This wall closes the back of a washing robot's body against spray. The body is a folded aluminium trough, 276 wide and 133 high, in 3 mm sheet with outside bend radii of 6. Its side walls turn inward at the top in lips 22 wide, 232 apart; the deck's seal must find the same level seat along the back.

Seen from outside, measured from the middle of the bottom edge:
- a sensor bracket outside, two M4 screws at 23 left and right, 122 up, with no access to hold nuts
- an M12 cable gland in the middle, 100.5 up
- a battery switch inside, its neck of 22 passing out at 68 left, 67 up; two M4 screws enter its flange from outside, 29 either side of the neck, on a line rising 40 degrees to the left

We build 200 a year.

The trough is 3 mm aluminium, so the wall is 3 mm 5052 too: the two weld evenly and take one powder coat. It is laser cut to the full 276 x 133 with corners of 6, and covers the trough's end and its bends.

The top edge folds inward as a lip 22 deep. At 231.4 wide it drops between the side lips with 0.3 a side for the weld, and the deck's seal gets a level frame.

The bracket's holes are 5.4, for M4 clinch nuts, so its screws go in from outside alone. They lie close under the bend and are drilled after folding. The gland gets 12.3 and the switch neck 22.3. The switch's screws pass clear holes of 4.5, because the thread is in its flange.

The part in FreeCAD (millimetres):

```python
"""Rear wall. Its bottom edge lies on z = 31. It stands turned round, its outer face toward +x, so its y is the robot's -y and runs to the right as seen from outside."""

import math

import FreeCAD as App
import Part
from FreeCAD import Vector

SIDES = (-1, 1)  # right, left in the robot's y
AFT = Vector(-1, 0, 0)
CLEAR = {3: 3.4, 4: 4.5, 5: 5.5, 6: 6.6}
CLINCH_HOLE = {4: 5.4, 5: 6.4}
TUB_W, TUB_T, TUB_LIP = 276, 3, 22
TUB_Z = 31  # underside
DECK_Z, DECK_T = 170, 3
DECK_GAP = 3
TUB_TOP = DECK_Z - DECK_T - DECK_GAP
WALL_Y = TUB_W / 2
SEAM_GAP = 0.3
BRACKET_SCREWS = [(side * 23, 153) for side in SIDES]
GLAND_Z = 131.5
ISOLATOR_Y = 68
ISOLATOR_Z = 98
ISOLATOR_TURN = 40
ISOLATOR_NECK_D = 22
ISOLATOR_SCREW_R = 29


def end_wall(holes):
    """Welded over an end of the tub, its reliefs filled; the outer face lies on x = 0. Holes are (diameter, places as y and z)."""
    lip, knee = WALL_Y - TUB_LIP - SEAM_GAP, TUB_TOP - 2 * TUB_T

    plate = Part.makeBox(TUB_T, TUB_W, TUB_TOP - TUB_Z, Vector(-TUB_T, -WALL_Y, TUB_Z))
    corners = [e for e in plate.Edges if abs(e.Length - TUB_T) < 1e-6]
    plate = plate.makeFillet(2 * TUB_T, corners)
    notch = Part.makeBox(3 * TUB_T, 2 * (lip + TUB_T), TUB_LIP, Vector(-2 * TUB_T, -lip - TUB_T, knee - TUB_T / 2))
    plate = plate.cut(notch)

    # Section of the bent lip, with an inside radius of TUB_T
    def point(x, z):
        return Vector(x, -lip, z)

    def bend(radius, angle):
        a = math.radians(angle)
        return point(-2 * TUB_T + radius * math.cos(a), knee + radius * math.sin(a))

    outer = [bend(2 * TUB_T, angle) for angle in (0, 45, 90)]
    inner = [bend(TUB_T, angle) for angle in (90, 45, 0)]
    section = Part.Wire([
        Part.LineSegment(point(0, knee - TUB_T), outer[0]).toShape(),
        Part.Arc(*outer).toShape(),
        Part.LineSegment(outer[2], point(-TUB_LIP, TUB_TOP)).toShape(),
        Part.LineSegment(point(-TUB_LIP, TUB_TOP), point(-TUB_LIP, TUB_TOP - TUB_T)).toShape(),
        Part.LineSegment(point(-TUB_LIP, TUB_TOP - TUB_T), inner[0]).toShape(),
        Part.Arc(*inner).toShape(),
        Part.LineSegment(inner[2], point(-TUB_T, knee - TUB_T)).toShape(),
        Part.LineSegment(point(-TUB_T, knee - TUB_T), point(0, knee - TUB_T)).toShape(),
    ])
    flange = Part.Face(section).extrude(Vector(0, 2 * lip, 0))
    wall = plate.fuse(flange).removeSplitter()

    drills = [Part.makeCylinder(d / 2, TUB_T + 2, Vector(1, y, z), AFT) for d, places in holes for y, z in places]
    return wall.cut(drills).removeSplitter()


turn = math.radians(ISOLATOR_TURN)
switch_screws = [
    (-ISOLATOR_Y - way * ISOLATOR_SCREW_R * math.cos(turn), ISOLATOR_Z + way * ISOLATOR_SCREW_R * math.sin(turn))
    for way in SIDES
]

result = end_wall([
    (CLINCH_HOLE[4], BRACKET_SCREWS),
    (12.3, [(0, GLAND_Z)]),
    (ISOLATOR_NECK_D + 0.3, [(-ISOLATOR_Y, ISOLATOR_Z)]),
    (CLEAR[4], switch_screws),
])
Part.show(result)
```
